- Outer cover of a robot's front: half of a round shoulder, a column and a screen head in one surface. A steel spine behind takes hand loads. Eight ABS blocks bonded inside hold the cover: four are screwed to the deck below, four to the screen's bracket on the spine.
- Datum: robot axis and floor; front is −y.
- Below: a light ring, 507 mm across, top at z 358.
- Behind: a rear shoulder meets it at y −50. A drum of 201 mm radius at its foot, 198.5 at the shoulder's roof, and, above z 605, a tank of 188 mm radius stand inside. Foam tape, 4.5 mm thick, closes the gap between drum and roof.
- Screen: body 176 × 106, glass 216 × 123 laid on the face. Centre at z 1,086, leaning back 19.5 degrees.
- Light strip: 13.6 × 344.6, cemented with 0.2 mm all round into an opening that starts at z 553. Sonar bezel: 55.8 across, at z 393. Speaker: 46 degrees to one side, z 408. Service port: 8 mm, in the head's side.
- Wiped with disinfectant. 300 a year; tooling below 10,000 euros.

The shell is about 814 mm high and nearly 500 wide. An injection mould of that size is far beyond 10,000 euros, so ABS is vacuum formed over one raised tool and painted. The wall is drawn 3 mm thick, but the sheet must start thicker: over a tool some 200 mm deep, 600 × 900 mm of flat sheet, 0.54 m², stretches to about 0.9 m². Sheet of 3 mm would end at 1.8 mm on average; 5 mm sheet ends at 3 mm.

The tool decides the shape. It leaves the shell toward the back, so the column's flanks have 1.5 degrees of draft, and outer edges are rounded to 8 and 12 mm, so the sheet releases and does not thin to nothing at the corners.

All openings are routed or drilled afterwards. The screen window is 178 × 108 mm, 1 mm clear of the body all round. Under the glass that leaves a land of 19 mm at the sides and 7.5 mm above and below for a gasket. At the lower corners, where the head narrows, about 15 mm of the 19 is flat. The speaker gets 33 holes of 3 mm.

The back is trimmed to a 201.5 mm radius round the drum, and to y −178 along the column, so that drum and tank keep their room.

The model, in CadQuery:

```python
"""Front shell."""

import math
import cadquery as cq

BASE_R = 253.5
WALL = 3
DRAFT = 1.1  # degrees, of the barrel below its knee
BUTT = 0.1
RING_Z1 = 358  # top of the light ring
BARREL_KNEE, BARREL_BLEND, BARREL_LEAN = 480, 2000, 3.1  # the barrel leans in by DRAFT up to its knee, then by BARREL_LEAN
FLANK = [(275, 398, 0), (243, 460, 42), (142, 464, 90), (100, 625, 600), (70, 790, 520), (102, 975, 500), (121, 1045, 150), (121, 1176, 26)]  # outline from the front: x, z, radius
FLANK_DRAFT, RIDGE_R, WAIST_Z = 1.5, 8, 780
FACE_Y, FACE_Z, FACE_LEAN = -195.5, 1020, 19.5  # lower edge of the screen's face
CHIN_LEAN, CHIN_R = 50, 12
RIM_Y, HEAD_DEPTH, BACK_KNEE_R = -178, 22, 15  # back of the column; back of the head behind its face
SPLIT_Y = -50  # seam between front shell and rear shoulder
WELL_R = 201.5
SCREEN_CORNER = 5
SCREEN_UP = 70
STRIP_W, STRIP_Z0, STRIP_Z1 = 14, 553, 898
BEZEL_D, BEZEL_Z = 56, 393
GRILLE_AT, GRILLE_Z, GRILLE_ROWS, GRILLE_PITCH, GRILLE_RISE, GRILLE_HOLE = 46, 408, (5, 7, 9, 7, 5), 6.2, 8, 3
PORT_UP, PORT_DEPTH, PORT_D = 100, 14, 8  # service port in the head's side
SCREEN_BODY = (176, 106)
SCREEN_PLAY = 1


def tan(degrees):
    return math.tan(math.radians(degrees))


def polar(azimuth, r):
    return (r * math.sin(math.radians(azimuth)), -r * math.cos(math.radians(azimuth)))


def facing(azimuth, r=0, z=0):
    """An upright plane that looks outward."""
    return cq.Plane(origin=(*polar(azimuth, r), z), xDir=(*polar(azimuth + 90, 1), 0), normal=(*polar(azimuth, 1), 0))


def rounded(plane, corners, inset=0):
    """An outline on a plane through corners (u, v) or (u, v, radius), drawn in by inset."""
    face = cq.Face.makeFromWires(cq.Wire.makePolygon([cq.Vector(c[0], c[1], 0) for c in corners], close=True))
    for u, v, radius in (c for c in corners if len(c) > 2 and c[2] > 0):
        corner = min(face.Vertices(), key=lambda p: (p.Center() - cq.Vector(u, v, 0)).Length)
        face = face.fillet2D(radius, [corner])
    outline = face.outerWire()
    if inset:
        outline = outline.offset2D(-inset, "intersection")[0]
    workplane = cq.Workplane(plane)
    return workplane.add(outline.moved(workplane.plane.location)).toPending()


def both_sides(half):
    """The corners of a symmetric outline from those of its right half."""
    return [*half, *[(-c[0], *c[1:]) for c in reversed(half) if c[0]]]


def turned(corners):
    """A solid of revolution about z through corners (r, z) or (r, z, radius), with its seam at the back."""
    return rounded("YZ", corners).revolve(360, (0, 0, 0), (0, 1, 0))


FACE = cq.Plane(origin=(0, FACE_Y, FACE_Z), xDir=(1, 0, 0), normal=(0, -1, tan(FACE_LEAN)))  # the screen's face; y runs up it
BACK_KNEE_Z = FACE_Z + (RIM_Y - FACE_Y - HEAD_DEPTH / math.cos(math.radians(FACE_LEAN))) / tan(FACE_LEAN)
BODY_FOOT, BODY_TOP = RING_Z1 - 20, FLANK[-1][1] + 20


def barrel_r(z):
    return BASE_R - (min(z, BARREL_KNEE) - RING_Z1) * tan(DRAFT) - max(z - BARREL_KNEE, 0) * tan(BARREL_LEAN)


def flanks(wall=0):
    """The column's outline from the front, drawn forward with draft."""
    corners = both_sides([(FLANK[0][0], BODY_FOOT - 30), *FLANK])
    depth = BASE_R + 15
    back = rounded("XZ", corners, wall).val()
    front = rounded("XZ", corners, wall + depth * tan(FLANK_DRAFT)).val().translate(cq.Vector(0, -depth, 0))
    return cq.Workplane(obj=cq.Solid.makeLoft([back, front]))


def body(wall=0):
    """The front half of shoulder, column and head; with a wall, the room inside it."""
    foot = BODY_FOOT - wall
    chin = (FACE_Y - 80, FACE_Z - 80 / tan(CHIN_LEAN))
    profile = rounded(
        "YZ",
        [chin, (FACE_Y, FACE_Z, CHIN_R), (FACE_Y + 220 * tan(FACE_LEAN), FACE_Z + 220), (300, FACE_Z + 220), (300, 0), (chin[0], 0)],
        wall,
    ).extrude(300, both=True)
    column = flanks(wall)
    sides = column.val().Shells()[0]

    def on_ridge(edge):
        """Whether an edge runs where the flanks meet the front."""
        middle = cq.Vertex.makeVertex(*edge.positionAt(0.5).toTuple())
        return middle.Y < -1 and middle.Z > RING_Z1 and sides.distance(middle) < 0.01

    return (
        turned([(0, foot), (barrel_r(foot) - wall, foot), (barrel_r(BARREL_KNEE) - wall, BARREL_KNEE, BARREL_BLEND - wall), (barrel_r(BODY_TOP) - wall, BODY_TOP), (0, BODY_TOP)])
        .intersect(profile)
        .edges("not |X")
        .filter(lambda e: FACE_Z - 80 < e.Center().z < FACE_Z + 20)
        .fillet(CHIN_R - wall)
        .intersect(column)
        .edges()
        .filter(on_ridge)
        .fillet(RIDGE_R - wall)
    )


def behind_rim():
    """All that lies behind the front shell's trimmed rim: the tank's well, and the back of column and head."""
    half = math.sqrt(WELL_R**2 - RIM_Y**2)
    well = (
        cq.Workplane("XY")
        .moveTo(-half, RIM_Y)
        .lineTo(half, RIM_Y)
        .threePointArc((0, WELL_R), (-half, RIM_Y))
        .close()
        .extrude(WAIST_Z)
        .edges("|Z")
        .fillet(20)
    )
    back = rounded(
        "YZ",
        [(RIM_Y, WAIST_Z), (RIM_Y, BACK_KNEE_Z, BACK_KNEE_R), (RIM_Y + (BODY_TOP - BACK_KNEE_Z) * tan(FACE_LEAN), BODY_TOP), (0, BODY_TOP), (0, WAIST_Z)],
    ).extrude(BASE_R, both=True)
    return well.union(back)


def grille():
    """The speaker holes, across and up from the grille's middle."""
    return [((k - (count - 1) / 2) * GRILLE_PITCH, (row - 2) * GRILLE_RISE) for row, count in enumerate(GRILLE_ROWS) for k in range(count)]


def screen_window():
    return (
        cq.Sketch()
        .rect(SCREEN_BODY[0] + 2 * SCREEN_PLAY, SCREEN_BODY[1] + 2 * SCREEN_PLAY)
        .vertices()
        .fillet(SCREEN_CORNER + SCREEN_PLAY)
    )


STRIP_MID = (STRIP_Z0 + STRIP_Z1) / 2
PORT = FACE.toWorldCoords((-FLANK[-1][0], PORT_UP, -PORT_DEPTH))

front_room = cq.Workplane("XY", origin=(0, SPLIT_Y - BASE_R, RING_Z1 + BUTT)).box(3 * BASE_R, BASE_R, BODY_TOP, centered=(True, False, False))
screen = cq.Workplane(FACE).center(0, SCREEN_UP).placeSketch(screen_window()).extrude(3 * WALL, both=True)
strip = (
    cq.Workplane(facing(0))
    .center(0, STRIP_MID)
    .placeSketch(cq.Sketch().rect(STRIP_W, STRIP_Z1 - STRIP_Z0).vertices().fillet(5))
    .extrude(BASE_R + 5)
)
bezel = cq.Workplane(facing(0)).center(0, BEZEL_Z).circle(BEZEL_D / 2).extrude(BASE_R + 5)
speaker = cq.Workplane(facing(GRILLE_AT, BASE_R, GRILLE_Z)).pushPoints(grille()).circle(GRILLE_HOLE / 2).extrude(-10)
port = cq.Workplane("YZ", origin=PORT.toTuple()).circle(PORT_D / 2).extrude(12, both=True)

result = (
    body()
    .cut(body(WALL))
    .intersect(front_room)
    .cut(behind_rim())
    .cut(screen)
    .cut(strip)
    .cut(bezel)
    .cut(speaker)
    .cut(port)
)
```
